The middle finger of a prosthetic hand has two moving parts. This is the one between knuckle and middle joint.

Datum: knuckle axis along Y, X to the fingertip, Z to the finger's back, finger straight.
- Gear housing: Y ±5, drum of 9.5 mm radius. Its bar, from Z -3.5 upward, reaches X 11. The housing stands still while the finger bends by 90 degrees.
- Two steel caps drive it: flange 12 mm across at Y 7.5 to 8.3, and a six-lobed boss of 5.5 mm radius inside that.
- Middle joint at X 40: 2 mm pin, fingertip's tongue Y ±4.15, 6.5 mm radius.
- A flat steel rod, 1.5 mm thick and up to 4.9 mm high, crosses from X 4.9, Y 3.7 to 5.2, Z 2.8 to X 43.3, Y ±0.75, Z -4.
- A 4.4 mm spring is anchored on a 1.5 mm pin at X 21.5, Z 3.95.
- Loads: 86 N hooked at the middle joint; 215 N on its pin in a grip, 690 N in an overload.
- Neighbouring fingers leave 17.5 mm of width.
- 200 a year.

A rod that crosses from the flank to the middle, with a spring above it, needs passages that no cutter reaches and no simple mould releases. At 200 a year I sinter the piece in PA12.

- **Knuckle end:** two cheeks from Y 5.4 to 8.3 clear the housing by 0.4 mm a side. The drum stands in a room of 9.9 mm radius, which turns round it with the finger. The fork is open to X 11.6, 0.6 mm past the bar. The lobed pockets are 0.2 mm larger than the caps, for epoxy.
- **Waist:** 12.2 mm wide at X 25.
- **Joint end:** a gap of 8.8 mm leaves the tongue 0.25 mm a side.
- **Pins:** holes are printed 0.03 mm small and sized in a jig. The solid nylon above the rod's passage carries the far end of the spring's pin.

The joint's cheeks are about 2.5 mm thick. They bear 215 / (2 x 2 x 2.5) = 22 MPa in a grip, but 69 MPa in an overload. The holes may widen then; this is to be tested.

The model, in build123d:

```python
"""Inner segment long."""

import math
from build123d import *

ACROSS = Rot(-90, 0, 0)
CUT = Mode.SUBTRACT
LONG = 40
DRUM_R = 9.5
BAR_UNDER = -3.5
CAP_D = 12
CAP_FLANGE = 0.8
LOBE_R, FLUTE_R, FLUTE_AT, LOBE_BED = 5.5, 1.6, 5.4, 0.2  # six lobes, bedded in epoxy, spread the knuckle's torque in the nylon
FORK_GAP, FORK_HALF, CHEEK_R, CROTCH, FORK_BEVEL = 5.4, 8.3, 8.5, 11.6, 7.9
JOINT_GAP = 4.4
JOINT_HALF = 7.1
JOINT_CLEAR = 7.7
JOINT_PIN_D = 2
SMALL_PIN_L = 7.5
PIN_ACCESS = 0.35
PINNING_BEND = 33
PIN_HOLE_D = 1.45
ROD_HOLE_D = 1.95
KNOCK_OUT_D = 1
SIZING = 0.03  # holes for pins are sintered that much small, and then sized in a jig
ROD_CRANK = (5.2, -50)
ROD_Y = 3.7
ANCHOR_PIN_END = 2.9
PALM_SLOT = (17, 6.4, 1)  # from the middle joint, width, corner
SPRING_ANCHOR = (-18.5, 3.95)
CORNER_R = 1.6


def polar(radius, angle):
    return radius * math.cos(math.radians(angle)), radius * math.sin(math.radians(angle))


def block(x0, x1, y0, y1, z0, z1):
    return Solid.make_box(abs(x1 - x0), abs(y1 - y0), abs(z1 - z0), Plane((min(x0, x1), min(y0, y1), min(z0, z1))))


def rod(d, start, end):
    way = Vector(end) - Vector(start)
    return Solid.make_cylinder(d / 2, way.length, Plane(start, z_dir=way))


def turned(profile):
    with BuildPart() as part:
        with BuildSketch(Plane.XZ):
            Polygon(*profile, align=None)
        revolve(axis=Axis.Z)
    return part.part


def full(row):
    n = row[5] if isinstance(row[5], tuple) else (row[5], row[5])
    return (*row[:5], *n, row[6] if len(row) > 6 else (row[3] + row[4]) / 2)


def section(x, y0, y1, z0, z1, above, below, mid, flutes=None):
    """The outline across X: fullness 2 is an ellipse, 6 nearly a rectangle."""
    points, count = [], 64 if flutes else 32
    depth = flutes[2] * max(x - flutes[0], 0) / (flutes[1] - flutes[0]) if flutes else 0
    for k in range(count):
        c, s = polar(1, 360 * k / count - 90)
        n, high = (above, z1 - mid) if s > 0 else (below, mid - z0)
        reach = (abs(c) ** n + abs(s) ** n) ** (-1 / n)
        dip = depth * math.cos(math.tau * c * reach) ** 2 if s > 0 and abs(c * reach) < 0.75 else 0
        points.append(Vector(x, (y0 + y1) / 2 + (y1 - y0) / 2 * c * reach, mid + high * s * reach - dip))
    return Wire([Edge.make_spline(points, periodic=True, parameters=list(range(count + 1)))])


def rounded(row, depth, barrel):
    """Rows that close an end over depth, as a dome or as a barrel about Y."""
    x, y0, y1, z0, z1, above, below, mid = row
    y, rows = (y0 + y1) / 2, []
    for f in (0.15, 0.3, 0.45, 0.6, 0.72, 0.83, 0.92, 0.98, 1):
        wide = 1 - 0.12 * (1 - f) ** 2 if barrel else f
        rows.append((x + depth * (1 - math.sqrt(1 - f * f)), y + (y0 - y) * wide, y + (y1 - y) * wide, mid + (z0 - mid) * f, mid + (z1 - mid) * f, above, below, mid))
    return rows


def even(rows, count):
    """Rows at even steps, on curves that pass through the given ones and never overshoot them."""
    steps = [math.hypot(b[0] - a[0], max(abs(v - u) for u, v in zip(a[1:5], b[1:5]))) for a, b in zip(rows, rows[1:])]
    rates = [[(v - u) / h for u, v in zip(a, b)] for a, b, h in zip(rows, rows[1:], steps)]
    slopes = [rates[0], *([2 * p * q / (p + q) if p * q > 0 else 0 for p, q in zip(a, b)] for a, b in zip(rates, rates[1:])), rates[-1]]
    out = []
    for i in range(count):
        s, k = i * sum(steps) / (count - 1), 0
        while k < len(steps) - 1 and s > steps[k]:
            s, k = s - steps[k], k + 1
        t, h = s / steps[k], steps[k]
        out.append([(1 + 2 * t) * (1 - t) ** 2 * a + t * (1 - t) ** 2 * h * p + t * t * (3 - 2 * t) * b + t * t * (t - 1) * h * q
                    for a, b, p, q in zip(rows[k], rows[k + 1], slopes[k], slopes[k + 1])])
    return out


def body(rows, wall=0, start=0, end=0, barrel=False, past=0, count=20, flutes=None):
    """A smooth solid along X, wall inside the rows. start and end round it off over that depth; a square end runs on by past."""
    rows = [full(r) for r in rows]
    near = [(rows[max(k - 1, 0)], rows[min(k + 1, len(rows) - 1)]) for k in range(len(rows))]
    rows = [(r[0], *(r[i] + wall * math.hypot(1, (b[i] - a[i]) / (b[0] - a[0])) * (1 if i % 2 else -1) for i in range(1, 5)), *r[5:]) for r, (a, b) in zip(rows, near)]
    for way, depth in ((1, start), (-1, end)):
        first, *rest = rows[::way]
        first = (first[0] + way * (wall if depth else -past), *first[1:])
        rows = ((rounded(first, way * (depth - wall), barrel) if depth else [first]) + rest)[::way]
    return Solid.make_loft([section(*r, flutes) for r in even(rows, count)])


def lobes(play=0):
    with BuildSketch() as outline:
        Circle(LOBE_R + play)
        with PolarLocations(FLUTE_AT, 6):
            Circle(FLUTE_R - play, mode=CUT)
    return outline.sketch


def inner_rows(length):
    return [(-CHEEK_R, -FORK_HALF, FORK_HALF, -8.4, 9.2, 5, 0), (8, -8.1, 8.1, -7.8, 9.8, (4.2, 4.5), 0), (14, -7.3, 7.3, -6.8, 8.6, (3.2, 4), 0),
            (0.6 * length + 1, -6.1, 6.1, -6, 7.3, (3, 3.6), 0), (length - 6, -6.7, 6.7, -6.2, 7.2, 3.6, 0), (length + 6.6, -JOINT_HALF, JOINT_HALF, -6.5, 6.8, 4.5, 0)]


def pin_hole(floor, d=PIN_HOLE_D):
    """The stepped hole of a small pin that goes in along +Y as far as floor."""
    r, way_in, mouth = (d - SIZING) / 2, (d + PIN_ACCESS) / 2, floor - SMALL_PIN_L
    return ACROSS * turned([(0, -10), (way_in, -10), (way_in, mouth), (r, mouth + 0.2), (r, floor), (KNOCK_OUT_D / 2, floor), (KNOCK_OUT_D / 2, 10), (0, 10)])


length = LONG

anchor_x, anchor_z = length + SPRING_ANCHOR[0], SPRING_ANCHOR[1]
with BuildPart() as segment:
    add(body(inner_rows(length), start=CHEEK_R, end=6.6, barrel=True, count=30))
    with BuildSketch():  # the fork round the gear housing
        with Locations((CROTCH - 20, 0)):
            SlotOverall(40, 2 * FORK_GAP)
    extrude(amount=20, both=True, mode=CUT)
    for z, grow in ((FORK_BEVEL - 0.3, -0.3), (FORK_BEVEL + 2.5, 2.5)):  # its rim is bevelled on the back
        with BuildSketch(Plane.XY.offset(z)):
            with Locations((CROTCH - 20, 0)):
                SlotOverall(40 + 2 * grow, 2 * (FORK_GAP + grow))
    loft(ruled=True, mode=CUT)
    with BuildSketch(Plane.XY.offset(BAR_UNDER)):  # and square on the palm side
        RectangleRounded(2 * CROTCH + 0.4, 2 * FORK_GAP, CORNER_R)
    extrude(amount=-10, mode=CUT)
    with BuildSketch(Plane.XZ):  # room for the drum
        Circle(DRUM_R + 0.4)
    extrude(amount=FORK_GAP, both=True, mode=CUT)
    for way in (1, -1):  # seats of the caps
        add(rod(CAP_D + 0.2, (0, way * (FORK_HALF - CAP_FLANGE), 0), (0, way * 2 * FORK_HALF, 0)), mode=CUT)
    extrude(Plane.XZ * lobes(LOBE_BED), amount=FORK_HALF, both=True, mode=CUT)
    add(block(length - JOINT_CLEAR, length + 10, -JOINT_GAP, JOINT_GAP, -10, 10), mode=CUT)
    for x, y1, z0, z1 in ((5, 5.6, -0.8, 7.2), (18, 5.5, -2.9, 3.7), (length - 7, 2.7, -5.9, 1.8)):  # the rod's way
        with BuildSketch(Plane.YZ.offset(x)):
            Polygon((-1, z0), (y1, z0), (y1, z1), (-1, z1), align=None)
    loft(ruled=True, mode=CUT)
    add(block(anchor_x - 0.8, anchor_x + 2.5, 0, ROD_Y - 0.2, anchor_z - 0.4, anchor_z + 1.5))  # adds nothing at this length: the nylon above the rod is solid here, and bears the far end of the spring's pin
    for x, grow in ((anchor_x - 2.2, 0), (length - 7, 0.5)):  # the spring's room
        with BuildSketch(Plane.YZ.offset(x)):
            with Locations((0, anchor_z - 0.6 * grow)):
                Circle(2.4 + grow)
    loft(mode=CUT)
    with BuildSketch():  # slot on the palm side
        with Locations((length, 0)):
            RectangleRounded(*PALM_SLOT, align=(Align.MAX, Align.CENTER))
    extrude(amount=-10, mode=CUT)
    add(rod(JOINT_PIN_D - SIZING, (length, -10, 0), (length, 10, 0)), mode=CUT)
    add(Pos(anchor_x, 0, anchor_z) * pin_hole(ANCHOR_PIN_END), mode=CUT)
    with BuildSketch(Pos(length, 0, 0) * Rot(0, PINNING_BEND, 0) * Location(Plane.XZ)):  # with the joint bent 33 degrees, the rod's pin goes in through one cheek; a punch through the other pushes it back out
        with Locations(polar(ROD_CRANK[0] + 1, ROD_CRANK[1])):
            SlotCenterToCenter(2, ROD_HOLE_D + PIN_ACCESS, rotation=ROD_CRANK[1])
    extrude(amount=10, both=True, mode=CUT)

result = segment.part
```
